- Carries a rubber tyre on the shaft of a hobby servo, at the side of a small robot.
- Datum: the outer face of the servo's horn, on the axle; outward is positive.
- Horn: hub 7.2 across; two opposite arms, 32 tip to tip, tapering from 6 to 4 wide, 1.5 thick.
- Shaft: its end lies at −1.2 and has an M2 thread.
- Tyre: 7 wide, middle plane at +2.1, bore 40.5 before it is stretched by 0.5 a side. A V-shaped bead inside it is 4 wide and 1.5 high.
- The robot's wall stands at −2.5.
- Torque up to 0.18 N·m at stall; 30 N up through the tyre when someone leans on the robot.
- 6,000 a year.

The horn already fits the shaft's spline, so the wheel only has to grip the horn. Its two arms lie in a channel between two ribs, with 0.1 play a side. At stall each arm pushes with about 180/(2 × 14) = 6 N, which the ribs carry easily, and the centre screw transmits no torque.

The wheel is an ABS disc, 41.5 across and 7 thick, which stretches the tyre by the 0.5 a side asked for. It is cored from the inside to a 2.4 mm face and a 3 mm rim, so the outside stays plain and the thick parts do not sink. The rim's V groove holds the bead, with 1.5 of plastic left under it.

An M2 × 6 countersunk screw goes in through a 4.8 centre hole. The top of its head lies 2.2 beyond the horn, so 6 − 2.2 − 1.2 = 2.6 of thread holds in the shaft. The inner face ends at −1.4, clear of the wall.

CAD program (FreeCAD, mm):

```python
"""Drive wheel. Its outer face lies on z = 0 and z runs inward; the horn's outer face, the brief's datum, lies at z = 5.6."""

import math
import FreeCAD as App
import Part
from FreeCAD import Vector

SNUG = 0.1  # a side, at push fits
LEAD_IN = 0.4  # chamfer on pins and bores
DRAFT, SLIGHT_DRAFT = 1, 0.5  # degrees; the ribs and the horn's channel take the slight one
WALL = 2
RIB_T = 1.2
CLEAR_D = 2.4
WHEEL_SCREW_HEAD = 4.5
TYRE_Y = 39.7
DISC_D, DISC_T, DISC_Y, DISC_HOLE = 41.5, 7, 43.2, 4.8
BEAD_W, BEAD_H = 4, 1.5  # the tyre's bead in the rim's groove
DISC_WALL, DISC_RIM = 2.4, 3  # the disc is cored from its inner side
DISC_WEB = 2.2  # between the horn and the top of the screw's head
SERVO_UP = 6.8
COLLAR_H = 4
SPLINE_H = 3
HORN_HUB_D = 7.2
HORN_WAIST = 0.6
HORN_REACH = 16
HORN_TIP_D = 4
SERVO_Y = 22.6  # underside of the servo's mounting ears; like TYRE_Y and DISC_Y, from the robot's middle plane
SPLINE_TOP = SERVO_UP + COLLAR_H + SPLINE_H
HORN_TOP = SPLINE_TOP + 1.2


def drafted(outline, low, high, true_at, angle=SLIGHT_DRAFT):
    """A convex outline, counterclockwise, drawn up from low to high, true to size at the height true_at. It narrows as it rises; at a negative angle it widens."""
    points = [Vector(x, y, 0) for x, y in outline]
    rings = []
    for z in (low, high):
        grow = (true_at - z) * math.tan(math.radians(angle))
        ring = []
        for i, point in enumerate(points):
            a = (point - points[i - 1]).normalize()
            b = (points(i + 1) if False else points[(i + 1) % len(points)] - point).normalize()
            outward = Vector(a.y + b.y, -a.x - b.x, 0)
            ring.append(point + outward * (grow / (1 + a.dot(b))) + Vector(0, 0, z))
        rings.append(ring)
    bottom, top = rings
    loops = [bottom[::-1], top]
    loops += [[bottom[i - 1], bottom[i], top[i], top[i - 1]] for i in range(len(points))]
    faces = [Part.Face(Part.makePolygon(loop + loop[:1])) for loop in loops]
    return Part.makeSolid(Part.makeShell(faces))


def stud(d, height, angle=DRAFT):
    """A round boss or core pin on z = 0, with draft, d across at its top."""
    return Part.makeCone(d / 2 + height * math.tan(math.radians(angle)), d / 2, height)


def rib(length, width, height, angle=SLIGHT_DRAFT):
    """A rib, post or core on z = 0, with draft, true to size at its top."""
    x, y = length / 2, width / 2
    return drafted([(-x, -y), (x, -y), (x, y), (-x, y)], 0, height, height, angle)


def bore_mouth(d):
    """The lead-in of a bore whose mouth lies on z = 0, with the bore below."""
    return Part.makeCone(d / 2, d / 2 + LEAD_IN, LEAD_IN, Vector(0, 0, -LEAD_IN))


def turned(outline):
    """A solid of revolution about z, from an outline of (radius, height) points."""
    points = [Vector(x, 0, z) for x, z in outline]
    return Part.Face(Part.makePolygon(points + points[:1])).revolve(Vector(0, 0, 0), Vector(0, 0, 1), 360)


radius, groove, horn = DISC_D / 2, DISC_Y - TYRE_Y, DISC_Y - SERVO_Y - HORN_TOP
seat, bore = horn - DISC_WEB, radius - DISC_RIM
root, reach = HORN_HUB_D / 2 - HORN_WAIST, HORN_REACH - HORN_TIP_D / 2
tip = root - (root - HORN_TIP_D / 2) * (bore + 1) / reach


def channel(play, true_at, angle=SLIGHT_DRAFT):
    """Round the horn's hub and along its arms, from rim to rim."""
    arms = drafted([(root + play, 0), (tip + play, bore + 1), (-tip - play, bore + 1),
                    (-root - play, 0), (-tip - play, -bore - 1), (tip + play, -bore - 1)],
                   DISC_WALL, DISC_T, true_at, angle)
    slope = math.tan(math.radians(angle))
    hub_r = HORN_HUB_D / 2 + play
    hub = Part.makeCone(hub_r + (true_at - DISC_WALL) * slope, hub_r + (true_at - DISC_T) * slope,
                        DISC_T - DISC_WALL, Vector(0, 0, DISC_WALL))
    return arms.fuse(hub).removeSplitter()


# the horn drives the wheel through the channel between two ribs
ribs = channel(SNUG + RIB_T, DISC_T)
ribs = ribs.fuse(rib(2 * bore + 2, RIB_T, horn - DISC_WALL).translated(Vector(0, 0, DISC_WALL)))
ribs = ribs.cut(channel(SNUG, horn, -SLIGHT_DRAFT))
ribs = ribs.fuse(stud(HORN_HUB_D + RIB_T, horn - DISC_WALL).translated(Vector(0, 0, DISC_WALL)))
ribs = ribs.cut(bore_mouth(HORN_HUB_D + 2 * SNUG).translated(Vector(0, 0, DISC_T))).removeSplitter()

wheel = turned([(0, 0), (radius, 0), (radius, groove - BEAD_W / 2), (radius - BEAD_H, groove), (radius, groove + BEAD_W / 2), (radius, DISC_T - 1), (radius - 1, DISC_T),
                (bore, DISC_T), (bore - (DISC_T - DISC_WALL) * math.tan(math.radians(DRAFT)), DISC_WALL), (0, DISC_WALL)])
corner = [e for e in wheel.Edges if isinstance(e.Curve, Part.Circle)
          and abs(e.BoundBox.ZMin - DISC_WALL) < SNUG and abs(e.BoundBox.ZMax - DISC_WALL) < SNUG]
wheel = wheel.makeFillet(WALL / 2, corner)
wheel = wheel.fuse(ribs).removeSplitter()
wheel = wheel.cut(turned([(0, 0), (DISC_HOLE / 2 + LEAD_IN, 0), (DISC_HOLE / 2, LEAD_IN), (DISC_HOLE / 2, seat - (DISC_HOLE - WHEEL_SCREW_HEAD) / 2),
                          (CLEAR_D / 2, seat + (WHEEL_SCREW_HEAD - CLEAR_D) / 2), (CLEAR_D / 2, horn), (0, horn)]))

result = wheel.removeSplitter()
Part.show(result)
```
